- A therapist moves this part by hand from one hole to another when the trainer changes from a right to a left foot. It keeps the ankle from turning too far outward.
- Distances are from the drive's shaft axis, along the hole.
- The hole is M6 in the edge of a steel plate. It starts at a flat seat at 30 mm, is clear of thread down to 28, and opens at 17 into the window where a stop dog turns.
- The dog's core has radius 12 and its lobes reach 16.5. The part must catch the lobes and miss the core.
- Peak torque at the stop: 26 N m.
- A cover's flat outer face crosses the hole's axis at 35.6 mm, 17 degrees off square. Its opening is 11.8 mm across.
- Disinfectant; 100 a year.

A thumb screw with a plain point does this without tools. The point ends at 14 mm: 2.5 mm of overlap with the lobes and 2 mm clear of the core.

The load is 26 N m at about 15.25 mm, or 1.7 kN. It bends the 4 mm point, 2.25 mm from its root, to about 610 MPa. Stainless 304 would bend at a third of that, so I use 42CrMo4, bought quenched and tempered. A 3.5 mm point would see over 900 MPa.

Above the seat an 11 mm neck passes through the cover's opening. It is 10 mm long, because the cover slants under the head; the rim of the 22 mm head then clears it by 1 mm. The neck's shoulder seats on the plate, so the depth is right each time.

It is turned from bar, knurled on the head for wet gloves, faced on a second chucking and plated with chemical nickel, 10 µm thick. Blackening alone would not keep the steel from rusting under disinfectant. The nickel adds four times its thickness to the thread's pitch diameter, so that is cut 0.04 mm smaller to leave room for it. The plater then bakes the screw at about 200 °C, because steel this strong can crack from the hydrogen that plating leaves in it. The model below draws the thread as a plain cylinder and notes the finish and the smaller cut at its head.

CAD program (CadQuery, mm):

```python
"""Side stop. A knurled M6 thumb screw with a dog point.

z = 0 is the neck's shoulder, 30 mm from the drive's shaft axis; the point reaches toward the shaft, along -z.
Finish: chemical nickel, 0.01 thick, then baked. The thread, drawn plain, is cut 0.04 smaller on its pitch diameter to leave room for it.
"""

import cadquery as cq

SIDE_STOP_L, SIDE_STOP_TIP, SIDE_STOP_TIP_L, SIDE_STOP_NECK, SIDE_STOP_NECK_L, SIDE_STOP_HEAD, SIDE_STOP_HEAD_T = 16, 4, 3.5, 11, 10, 22, 6

SIDE_STOP_TOP = SIDE_STOP_NECK_L + SIDE_STOP_HEAD_T
SIDE_STOP_PROFILE = [(0, -SIDE_STOP_L), (SIDE_STOP_TIP / 2, -SIDE_STOP_L), (SIDE_STOP_TIP / 2, SIDE_STOP_TIP_L - SIDE_STOP_L), (3, SIDE_STOP_TIP_L + 1 - SIDE_STOP_L), (3, 0),
                     (SIDE_STOP_NECK / 2, 0), (SIDE_STOP_NECK / 2, SIDE_STOP_NECK_L), (SIDE_STOP_HEAD / 2, SIDE_STOP_NECK_L), (SIDE_STOP_HEAD / 2, SIDE_STOP_TOP), (0, SIDE_STOP_TOP)]

screw = cq.Workplane("XZ").polyline(SIDE_STOP_PROFILE).close().revolve(360, (0, 0), (0, 1))

# the point, the neck's shoulder, then both rims of the head
screw = screw.faces("<Z").edges().chamfer(0.3)
screw = screw.edges(cq.selectors.RadiusNthSelector(-2)).filter(lambda e: e.Center().z < SIDE_STOP_NECK_L / 2).chamfer(0.3)
screw = screw.edges(cq.selectors.RadiusNthSelector(-1)).chamfer(0.5)

result = screw
```
